Finger button in the loop handle of a child's hand control; a toy dog walks while it is held. Measure from the seat of the switch behind it, outward along the press.

- Switch: body front at 3.5; round plunger, 3.5 mm across, its tip at 7.0 when released; travel 0.3.
- Handle: a round bar, 14 mm thick with a 1.6 mm wall, whose surface lies at 8.2 over the middle of the button. Its middle line curves round the loop, toward the finger, at a radius of 65 mm.
- Window in the bar: 20.4 mm along it, 6.4 across, split lengthwise between two shells.
- Inside, beyond each end of the window, a stop faces the switch at 6.7 and reaches 12.8 from the middle.
- The button must not fall out, rattle loose or hold the switch down. A light press anywhere near its middle should work it.
- Colour differs from the handle. 100,000 a year.

The button floats on the switch's plunger, so the shells must never press on it. It is a hollow ABS cap, moulded in its own colour.

- The cap is 20 by 5.9 mm, which leaves 0.2 mm or more to the window all round. It stands 3.4 mm proud of the bar, and its edge is rounded by 2.5 mm for small fingers.
- Behind the window a 1.2 mm flange runs out 2.4 mm at each end. These ears sit 0.5 mm behind the stops, and their front corners 0.35 mm behind the bar's inner wall beside the window: enough that moulding scatter can't hold the switch down, yet they catch the button if it slips off the plunger.
- A socket of 3.45 mm, 2 mm deep, grips the 3.5 mm plunger and takes up the rattle. A narrower hole beyond it keeps the boss from becoming a thick lump.
- Walls are 1.2 mm with 1.5 degrees of draft, and everything opens along the press, so the mould needs no slide.

The part in build123d (millimetres):

```python
"""Trigger. Z points into the loop, from the back of the flange, which lies 5.0 out from the switch's seat."""

import math
from build123d import *

WALL = 1.6
RIB = 1.2
DRAFT = 0.7
KEY_GRIP = 0.05
TRIGGER_SIZE = (20, 6, 6.6)
TRIGGER_EAR = 2.4
KEY_PLUNGER = (3.5, 3.5)
KEY_SOCKET = 2


def taper(root, tip, draft):
    return abs(root - tip) * math.tan(math.radians(draft))


def cone(at, d, root, tip, draft=DRAFT):
    base = Plane((*at, tip), x_dir=(1, 0, 0), z_dir=(0, 0, root - tip))
    return Solid.make_cone(d / 2, d / 2 + taper(root, tip, draft), abs(root - tip), base) if draft else Solid.make_cylinder(d / 2, abs(root - tip), base)


def slab(xs, ys, root, tip, draft=DRAFT):
    (x0, x1), (y0, y1) = sorted(xs), sorted(ys)
    more, base = taper(root, tip, draft), Plane((x0, y1 if root > tip else y0, tip), x_dir=(1, 0, 0), z_dir=(0, tip - root, 0))
    return Solid.make_wedge(x1 - x0, abs(root - tip), y1 - y0, -more, -more, x1 - x0 + more, y1 - y0 + more, base)


def about(middle, size):
    return (middle - size / 2, middle + size / 2)


def bore(at, d, mouth, floor, draft=0.0, lead=0.0):
    add(cone(at, d, mouth, floor, draft), mode=Mode.SUBTRACT)
    if lead:
        add(cone(at, d - 0.2, mouth, mouth + math.copysign(lead + 0.1, floor - mouth), 45), mode=Mode.SUBTRACT)


def key_socket(at, mouth, floor):
    """Grips the plunger of a 6 x 6 tactile switch"""
    bore(at, KEY_PLUNGER[0] - KEY_GRIP, mouth, mouth + KEY_SOCKET, lead=0.3)
    bore(at, KEY_PLUNGER[0] - 1, mouth + KEY_SOCKET, floor, DRAFT)


long, high, proud = TRIGGER_SIZE
with BuildPart() as trigger:
    add(slab(about(0, long + 2 * TRIGGER_EAR), about(0, high), 0, RIB, 0))
    for mode, wall, root in ((Mode.ADD, 0, RIB), (Mode.SUBTRACT, RIB, 0)):
        with BuildPart(mode=mode) as cap:
            with BuildSketch(Plane.XY.offset(root)):
                SlotOverall(long - 2 * wall, high - 2 * wall - 0.1)
            extrude(amount=proud - wall - root, taper=1.5)
            fillet(cap.edges().group_by(Axis.Z)[-1], 2.5 - wall)
    add(slab(about(0, KEY_PLUNGER[0] + 2), about(0, 4.2), proud - RIB, 0))
    key_socket((0, 0), 0, proud - WALL)

result = trigger.part
```
